Above the front of an upright cleaning robot sits a cover that closes the front half of the body's upper rim and houses two cameras; 3,000 a year. Measure x from the centreline, y rearward, z from the floor. The rim's plane crosses the centreline at y 0, z 946 and rises 16 degrees to the rear; a lid drops into an opening there. The front shell below follows the same body shape, and an even, narrow seam is wanted. A rear shell with a 4 mm wall closes the rear half of the rim, and meets the cover at y 0. A colour camera with a 17 mm barrel looks straight ahead at (0, -305, 761). A depth camera, 90 × 25 at its face, sits behind (0, -294, 797) and looks 60 degrees down, to see the floor from 0.5 to 1.6 m ahead. The frame offers two screw points from behind at (±45, -263, 852). It is a visible face, and gets splashes and knocks from people.

The depth camera decides the shape. It has to look steeply down from a nearly upright front, so the cover bulges out into a shield with a slot in its face. The slot's roof faces the floor at 60 degrees and has a window of 66 × 16 for the camera. From 72 × 24 at the roof the slot flares toward 104 × 51 at y -325, just ahead of the cover, and leaves the cover's face at about 88 × 32. Its top stays out of the view. Its sides cut a wide view about 34 degrees outward from the camera's outer lenses, which leaves over 0.6 m of floor free on each side of the centreline. Its lower edge, near (0, -305, 771), cuts the view off about 65 degrees down, 5 below the camera's axis. With the lens at about z 800, floor nearer than 800 / tan 65° = 370 mm before the lens is hidden. The 0.5 m asked for counts from the camera: that floor lies 58 degrees down and is seen, though counted from y 0, in the robot's middle, sight starts only at 0.66 m. Floor 1.6 m before the lens lies 27 degrees down; the slot leaves it free, but the camera must see 34 degrees above its axis to reach it. Splashes from above do not land on a window that faces down.

Free curves, a slot and screw bosses in one visible piece call for injection moulding, and ABS takes paint well. The wall is 3 mm throughout. Corners under the rim and round the slot are rounded inside by half of that. Level at z 803, the slot's upper face would lie along the mould's draw and have no draft; so it rises by 1 mm toward y -325, which gives it almost 3 degrees.

The colour camera's barrel fits a plain 17 mm hole below the slot. Two cored bosses take self-tapping screws from behind, so none shows. They do not hold the cover's ends: from x ±165 back to y 0 it is only an arm 9 high and 14 wide, some 235 long, and 1 N would lift a free end by 235³ / (3 × 2300 × 340) = 5.5 mm, or push it in from the side by 235³ / (3 × 2300 × 1080) = 1.7 mm. So each end has a tongue at x ±244.5, 15 long and 5 high, that slips under the rear shell's rim with 0.3 mm to spare. Its top is level but for 1 degree of draft, as the cover goes on straight from the front and the rim rises 4 mm over that length. It runs on from a rib under the cover's own rim, about 2 thick. That is two thirds of the 3 mm wall, a little over the 60% usual for ABS, and paint hides no sink mark, so a faint one may show on top of the rim. Pushed down, an arm closes its seam and rests on the front shell. Against knocks from the side I ask the rear shell's designer for a rib on each side of each tongue, 1.5 thick and down to z 937 at its front, with 0.3 mm of play; each must run back along that shell's draw into its side wall, as a rib that ends sooner would be an undercut. Without them a knock still pushes the end in. With its end held, an arm gives most near its middle, where 1 N moves it by 7/256 of the figures above: 0.15 mm up or 0.05 mm in. Along the front shell I leave a seam of about 0.6 mm, under the rim and all along the shield. The body curves back on the shield's flanks, where 1 degree of draft from one upright plane would open the seam to 1.5 mm at x ±122 and 2 mm at x ±165. So the shield's edge follows the front shell's, and its draft of 1 to 2 degrees starts from the outer face.

The model, in CadQuery:

```python
"""Brow."""

import math
from functools import cache
import cadquery as cq

SIDES = (1, -1)  # left, right
LEFT = (1, 0, 0)
RIGHT = (-1, 0, 0)
AHEAD = (0, -1, 0)
FAR = 1200
PILOT, BOSS_D = 3.3, 8.5  # for 4.2 screws in plastics
HULL = [(100, 320, -385, 314, 1.85), (600, 298, -327, 283, 2.13), (1050, 235, -233, 252, 2.0)]
HULL_LEAD = 8  # each half reaches its full width this far past the seam, which gives it draft there
COVER_WALL = 3
SEAM = 0.6
RIM_Z, RIM_TILT, RIM_BAND = 946, 16, 9
RIM = cq.Plane(cq.Location((0, 0, RIM_Z), (RIM_TILT, 0, 0)))
MOUTH, MOUTH_LEAD = (242, -266, 246, 2.05), 13  # opening in the rim, in plan; its lead leans the steel that shuts there
BROW_EDGE = [(77, 747, 45), (122, 858, 50), (190, 884), (190, 935)]  # half of the brow where it meets the shell
BROW_CREST = [(62, 815, 26), (108, 856, 60), (160, 892), (160, 935)]
BROW_RISE = 30
BROW_COVE = 125  # half the length over which its crest is rounded inside
BROW_TONGUE = (244.5, 941.7), (1.6, 5, 15)  # (x, z) of its top, close under the rear shell's rim; its tip's thickness, its height and length
VISOR = (0, 249, -286, 268, 2.07), (-40, 290, -338, 300, 2.07)  # the brow's upper face, in the rim's frame
BROW_SLOT, BROW_FLARE, BROW_FLARE_AT = (72, 24, 8), (104, 51, 18), (-325, 778.5)  # the slot's roof; how it opens, at (y, z) before the brow, where its top is 1 higher, for draft
FLOOR_EYE_AT, FLOOR_EYE_TILT, FLOOR_WINDOW = (0, -294, 797), 60, (66, 16)  # a depth camera looks down through that roof, and sees the floor from 0.5 to 1.6 m ahead
LENS_D, LENS_Y, LENS_Z = 17, -305, 761
BROW_BOSS_X, BROW_BOSS_Z = 45, 852
TOP_PLATE_Z = -44
TOP_PLATE_T = 6
FRONT_TAB = -272
BROW_SEAT = RIM.toWorldCoords((0, FRONT_TAB, TOP_PLATE_Z + TOP_PLATE_T)).y - 2 * TOP_PLATE_T


def sin(a):
    return math.sin(math.radians(a))


def cos(a):
    return math.cos(math.radians(a))


def tan(a):
    return math.tan(math.radians(a))


def whole(half):
    """A symmetric outline from its +x half, which runs upward."""
    return [*half, *[(-p[0], *p[1:]) for p in reversed(half)]]


def oblong(length, width, radius=None):
    """Corners of a rounded rectangle; without a radius, of a slot."""
    r = width / 2 if radius is None else radius
    return [(i * length / 2, j * width / 2, r) for i, j in ((1, -1), (1, 1), (-1, 1), (-1, -1))]


def corners(points):
    """Each corner (x, y, radius) of a closed outline as place, way in, way out and radius."""
    spots = [cq.Vector(*p[:2]) for p in points]
    for k, (p, here) in enumerate(zip(points, spots)):
        yield here, (here - spots[k - 1]).normalized(), (spots[(k + 1) % len(spots)] - here).normalized(), sum(p[2:])


def grown(points, by):
    """The outline moved outward."""
    hand = math.copysign(1, sum(a[0] * b[1] - a[1] * b[0] for a, b in zip(points, points[1:] + points[:1])))
    out = []
    for here, a, b, r in corners(points):
        mitre = cq.Vector(a.y + b.y, -a.x - b.x) * (hand * by / (1 + a.dot(b)))
        out.append((here.x + mitre.x, here.y + mitre.y, max(r + by * hand * math.copysign(1, a.cross(b).z), 0.5) if r else 0))
    return out


def strokes(points):
    """The lines and corner arcs of an outline, in order."""
    turns, edges = [], []
    for here, a, b, r in corners(points):
        half = math.degrees(a.getAngle(b)) / 2
        turns.append((here - a * (r * tan(half)), here + (b - a).normalized() * (r / cos(half) - r) if r else None, here + b * (r * tan(half))))
    for (start, crown, end), (ahead, _, _) in zip(turns, turns[1:] + turns[:1]):
        if crown is not None:
            edges.append(cq.Edge.makeThreePointArc(start, crown, end))
        if (ahead - end).Length > 1e-4:
            edges.append(cq.Edge.makeLine(end, ahead))
    return edges


def outline(plane, points):
    return cq.Wire.assembleEdges(strokes(points)).moved(cq.Location(plane))


def on_front(y, z=0, x=0):
    """An upright plane that faces forward."""
    return cq.Plane((x, y, z), (1, 0, 0), (0, -1, 0))


def slab(plane, start, end):
    return cq.Workplane(plane).workplane(offset=start).rect(2 * FAR, 2 * FAR).extrude(end - start)


def pin(at, way, d, length, draft=0):
    """A round pin from a place; with draft it widens on its way."""
    at, way = cq.Vector(at), cq.Vector(way)
    if draft:
        return cq.Workplane(obj=cq.Solid.makeCone(d / 2, d / 2 + length * tan(draft), length, at, way))
    return cq.Workplane(obj=cq.Solid.makeCylinder(d / 2, length, at, way))


def on_oval(row, turn, mid=0):
    """The place on a row's oval, so many degrees from the front toward the left."""
    z, half, front, rear, full = row
    bulge = lambda v: math.copysign(abs(round(v, 12)) ** (2 / full), v)
    return cq.Vector(half * bulge(sin(turn)), mid - (mid - front if cos(turn) > 0 else rear - mid) * bulge(cos(turn)), z)


def oval(row, mid=0, steps=14):
    """A row's outline: its front and rear halves, which meet at its full width."""
    halves = []
    for start, way in ((-90, -1), (90, 1)):
        spots = [on_oval(row, start + 180 * k / steps, mid) for k in range(steps + 1)]
        pace = 1.02 * (spots[1] - spots[0]).Length
        tangents = [cq.Vector(0, way * pace, 0), cq.Vector(0, -way * pace, 0)]
        halves.append(cq.Edge.makeSpline(spots, tangents=tangents, parameters=list(range(steps + 1)), scale=False))
    return cq.Wire.assembleEdges(halves)


def shrunk(row, by):
    return row[0], row[1] - by, row[2] + by, row[3] - by, row[4]


def tiers(rows, mid=0):
    """A solid that runs straight from each row's oval to the next."""
    return cq.Solid.makeLoft([oval(row, mid) for row in rows], True)


def beyond(a, b, z):
    """The row at height z on the straight run through two rows."""
    return [p + (q - p) * (z - a[0]) / (b[0] - a[0]) for p, q in zip(a, b)]


@cache
def hull(inset):
    """The body's solid for its front half."""
    return cq.Workplane(obj=cq.Solid.makeLoft([oval(shrunk(row, 1.02 * inset), HULL_LEAD) for row in HULL]))


@cache
def hull_front(x, z):
    """The y of the body's front at that place."""
    line = cq.Edge.makeLine(cq.Vector(x, -FAR, z), cq.Vector(x, 0, z))
    return min(v.Y for v in line.intersect(hull(0).val()).Vertices())


def draped(*rings):
    """A solid through outlines in (x, z) that are laid on the body's front, each (outline, height over it), and run on straight to both sides."""
    def ring(points, depth):
        spots = [[e.positionAt(k / 4) for k in range(5)] for e in strokes(points)]
        return cq.Wire.assembleEdges([
            cq.Edge.makeSpline([cq.Vector(p.x, depth(p.x, p.y), p.y) for p in run], parameters=list(range(5)))
            for run in spots
        ])

    laid = [ring(points, lambda x, z: hull_front(round(abs(x), 2), round(z, 2)) - height) for points, height in rings]
    first = ring(grown(rings[0][0], 4), lambda x, z: -440)
    last = ring(grown(rings[-1][0], -3), lambda x, z: -130)
    return cq.Workplane(obj=cq.Solid.makeLoft([first, *laid, last], True))


def shell(form, wall, trim):
    """A moulding of even wall: its form, less the form inset by the wall, within its trim."""
    return form(0).cut(form(wall), clean=False).intersect(trim, clean=False)


def creases(solid, hollow=True):
    """The edges at which its faces meet at more than 30 degrees, in a hollow or on a ridge."""
    found = []
    for edge in solid.Edges():
        faces = edge.ancestors(solid, "Face").Faces()
        if len(faces) != 2:
            continue
        middle = edge.positionAt(0.5)
        a, b = (face.normalAt(middle).normalized() for face in faces)
        # beside a hollow edge this point lies in the solid, beside a ridge it lies outside
        if a.cross(b).Length > sin(30) and solid.isInside(middle + (a - b) * 0.05) == hollow:
            found.append(edge)
    return found


def boss(form, wall, at, way, length=70, d=BOSS_D, core=PILOT):
    """A cored screw boss from its seat to the inside of a moulding."""
    post = pin(at, way, d, length, 0.55).intersect(form(wall / 2))
    bore = pin(cq.Vector(at) - cq.Vector(way), way, core, length, -0.5).intersect(form(wall * 0.8))
    return post.cut(bore)


def mouth():
    return cq.Workplane(obj=cq.Solid.extrudeLinear(oval((800, *MOUTH), MOUTH_LEAD), [], cq.Vector(0, 0, 300)))


def floor_eye_plane():
    """The roof of the brow's slot, which faces the floor ahead."""
    return cq.Plane(FLOOR_EYE_AT, RIGHT, (0, -cos(FLOOR_EYE_TILT), -sin(FLOOR_EYE_TILT)))


@cache
def brow_form(inset):
    visor = tiers([(z - 1.2 * inset, *beyond(*VISOR, z)[1:]) for z in (-140, 12)]).moved(cq.Location(RIM))
    cheeks = draped((grown(whole(BROW_CREST), -0.7 * inset), BROW_RISE - 0.7 * inset), (grown(whole(BROW_EDGE), -1 - 0.7 * inset), -1 - 0.9 * inset))
    eye = floor_eye_plane()
    roof = cq.Plane(eye.origin - eye.zDir * inset, LEFT, eye.zDir)
    slot = cq.Solid.makeLoft([
        outline(roof, grown(oblong(*BROW_SLOT), 0.9 * inset)),
        outline(on_front(*BROW_FLARE_AT), grown(oblong(*BROW_FLARE), 1.2 * inset)),
    ], True)
    shield = cq.Workplane(obj=visor).intersect(cheeks)
    if inset == COVER_WALL:  # the crest is rounded inside, as far as it stands clear of the body
        middle = slab("YZ", -BROW_COVE, BROW_COVE)
        crest = shield.intersect(middle).val()
        ridge = min(creases(crest, False), key=lambda e: e.positionAt(0.5).y)
        shield = shield.cut(middle).union(crest.fillet(inset / 2, [ridge]), clean=False)
    return hull(inset).union(shield, clean=False).cut(slot).intersect(slab(RIM, -300, -inset))


@cache
def brow_trim():
    shield = draped((grown(whole(BROW_EDGE), 0.1), 2))  # from the outer face it narrows to the rear, as the front shell's edge does, so that their seam is even
    return slab(RIM, -RIM_BAND, 200).union(shield, clean=False).intersect(slab("XZ", SEAM, 500))


def brow_tongue(side):
    """A rib under the rim's end, which runs on under the rear shell's rim and tapers to its tip, for the mould."""
    (x, top), (thick, high, length) = BROW_TONGUE
    draft = 2 * 60 * tan(0.5)
    rib = (
        cq.Workplane("XZ", origin=(side * x, length, top))
        .rect(thick, 2 * high)
        .workplane(offset=60)
        .rect(thick + draft, 2 * high + draft)
        .loft(ruled=True)
    )
    room = (  # for the rear shell's rim
        cq.Workplane("YZ")
        .polyline([(-2 * SEAM, top), (length + 1, top - 0.3), (length + 1, top + 2 * high), (-2 * SEAM, top + 2 * high)])
        .close()
        .extrude(FAR, both=True)
    )
    return rib.intersect(brow_form(COVER_WALL / 2)).cut(room)


def make_brow():
    skin = shell(brow_form, COVER_WALL, brow_trim()).val()
    inner = [edge for edge in creases(skin) if abs(edge.positionAt(0.5).x) < BROW_FLARE[0] / 2]  # under the rim, and round the slot
    part = cq.Workplane(obj=skin.fillet(COVER_WALL / 2, inner))
    part = part.cut(mouth().intersect(slab(RIM, -6, 6)), clean=False)
    for s in SIDES:
        part = part.union(boss(brow_form, COVER_WALL, (s * BROW_BOSS_X, BROW_SEAT, BROW_BOSS_Z), AHEAD), clean=False)
    for s in SIDES:
        part = part.union(brow_tongue(s), clean=False)
    part = part.cut(pin((0, LENS_Y + 25, LENS_Z), AHEAD, LENS_D, 50), clean=False)
    window = outline(floor_eye_plane(), oblong(*FLOOR_WINDOW)).translate(cq.Vector(0, -2, 0))
    return part.cut(cq.Solid.extrudeLinear(window, [], cq.Vector(0, 10, 0)), clean=False)


result = make_brow()
```
